Four M14 eye bolts grip a pole's crossarm and carry a 250 kg switch beneath it. They swing outward so that the arm can be laid in from above. Each pair of bolts pivots between two upright supports on top of the switch's hanger channel; design one support. Sizes are from the middle of the channel's top.

- Two 12 mm pivot pins, 50 mm to either side and 34 mm up.
- The bolts' eyes are 28 mm across and 16 mm thick. The supports stand 17.5 mm apart.
- The crossarm, up to 80 mm wide, lies centrally on the supports' upper edges and must not touch the eyes.
- Each pin pulls this support upward with 0.45 kN of the switch's weight, and the tightened nuts add to that.
- The channel's top is flat over 198 mm.
- Weather: rain, frost and dirt, with no upkeep.
- Needed: 4,000 a year.

This plate does two jobs: it holds the pivots, and it is the seat on which the arm is clamped. The eyes reach 34 + 14 = 48 mm above the channel, so the upper edge is at 51 mm and the arm rests on the plate, clear of the eyes. With its top corners rounded by 16 mm, the 140 mm plate keeps a straight edge 108 mm long for an arm of up to 80 mm.

The pins pull upward, so the steel above each hole matters most. There is 10.5 mm of it, 5 mm thick. Shear on its two sides is 450 N / (2 × 10.5 × 5) = 4.3 MPa from the weight, which leaves nearly all the strength for the pull of the nuts.

The 13 mm holes leave room for zinc round a 12 mm pin. A flat plate in S235 is laser-cut, welded to the channel along its lower edge and hot-dip galvanised with it.

The part in FreeCAD (millimetres):

```python
"""Clevis cheek, drawn lying flat: y runs up from the middle of the channel's top, z through the plate."""

import FreeCAD as App
import Part
from FreeCAD import Vector

SIDES = (-1, 1)
FEET = 160
CHANNEL_Z = FEET + 593
CLEVIS_W = 140
CLEVIS_H = 51
CLEVIS_T = 5
SWING_X = 50
SWING_Z = FEET + 627
SWING_EYE = 13

cheek = Part.makeBox(CLEVIS_W, CLEVIS_H, CLEVIS_T, Vector(-CLEVIS_W / 2, 0, 0))
top_corners = [
    e
    for e in cheek.Edges
    if abs(e.CenterOfMass.y - CLEVIS_H) < 1e-6
    and abs(e.CenterOfMass.z - CLEVIS_T / 2) < 1e-6
]
cheek = cheek.makeFillet(16, top_corners)
for s in SIDES:
    eye = Vector(s * SWING_X, SWING_Z - CHANNEL_Z, -1)
    cheek = cheek.cut(Part.makeCylinder(SWING_EYE / 2, CLEVIS_T + 2, eye))

result = cheek
Part.show(result)
```
